Fingers must be kept out of the chain behind a welding positioner's head, and this piece is the wall round the drive, between the head's flat rear wall and a separate flat back plate. Seen from the spindle's axis, the chain reaches out to 72.4 mm; the drive shaft's middle position is 144 mm to the side and 26 mm up, it can shift 4 mm each way sideways, and with it move four bolts on a 75 mm circle with 17 mm washers. The spindle ends 47 mm behind the rear wall, there is room for 80 mm round the spindle and 55 mm round the drive shaft's middle position, and 600 machines a year each take one.

The rim follows the chain: a large arc round the spindle, a small one round the drive shaft, and two straight runs. I roll it from a 2 mm strip of DC01, which bends easily and needs no form tool.

- **Round the spindle** the outer radius is 78 mm. Inside it leaves 3.6 mm to the chain.
- **Round the drive shaft** it is 52 mm. The chain would allow less, but the bolts' washers reach 48.9 mm at the end of their travel, and the inside is at 50.
- **Depth** is 50 mm, which puts the back plate 3 mm behind the spindle's end.

The strip's ends meet in the lower straight run. There the weld is easy to make on a flat piece and faces down, out of sight. The rim is welded to the back plate before both are powder coated.

CAD program (CadQuery, mm):

```python
"""Guard rim, drawn with the drive shaft on +x and the back plate at z = 0; on the machine it is turned up by GUARD_ANGLE about the spindle's axis, z."""

import math
import cadquery as cq

CENTRES = 143.2
TAKE_UP = 8
SLACKEN = 1
GUARD_R = 78
GUARD_END_R = 52
GUARD_H = 50
GUARD_T = 2
SEAM_GAP = 0.2


def polar(radius, angle):
    a = math.radians(angle)
    return cq.Vector(radius * math.cos(a), radius * math.sin(a), 0)


DRIVE_ANGLE = math.degrees(math.asin((GUARD_R - GUARD_END_R) / CENTRES))  # the guard's top lies level
DRIVE_AT = polar(CENTRES, DRIVE_ANGLE)
EAR_AT = DRIVE_AT + cq.Vector(TAKE_UP / 2 - SLACKEN, 0, 0)  # the drive shaft's middle position
GUARD_L, GUARD_ANGLE = EAR_AT.Length, math.degrees(math.atan2(EAR_AT.y, EAR_AT.x))


def loop(big, small, centres):
    """The outline round the spindle and the drive shaft, which lies on +x."""
    angle = 90 - math.degrees(math.asin((big - small) / centres))
    left = polar(big, angle)
    right = polar(small, angle)
    return (
        cq.Workplane("XY")
        .moveTo(left.x, left.y)
        .threePointArc((-big, 0), (left.x, -left.y))
        .lineTo(centres + right.x, -right.y)
        .threePointArc((centres + small, 0), (centres + right.x, right.y))
        .close()
    )


seam = (
    cq.Workplane("XY")
    .center(GUARD_L / 2, -GUARD_R)
    .rect(SEAM_GAP, 4 * GUARD_T)
    .extrude(GUARD_H)
    .rotate((0, 0, 0), (0, 0, 1), GUARD_ANGLE)
)

rim = (
    loop(GUARD_R, GUARD_END_R, GUARD_L)
    .extrude(GUARD_H)
    .cut(loop(GUARD_R - GUARD_T, GUARD_END_R - GUARD_T, GUARD_L).extrude(GUARD_H))
    .cut(seam)  # welded seam
)

result = rim
```
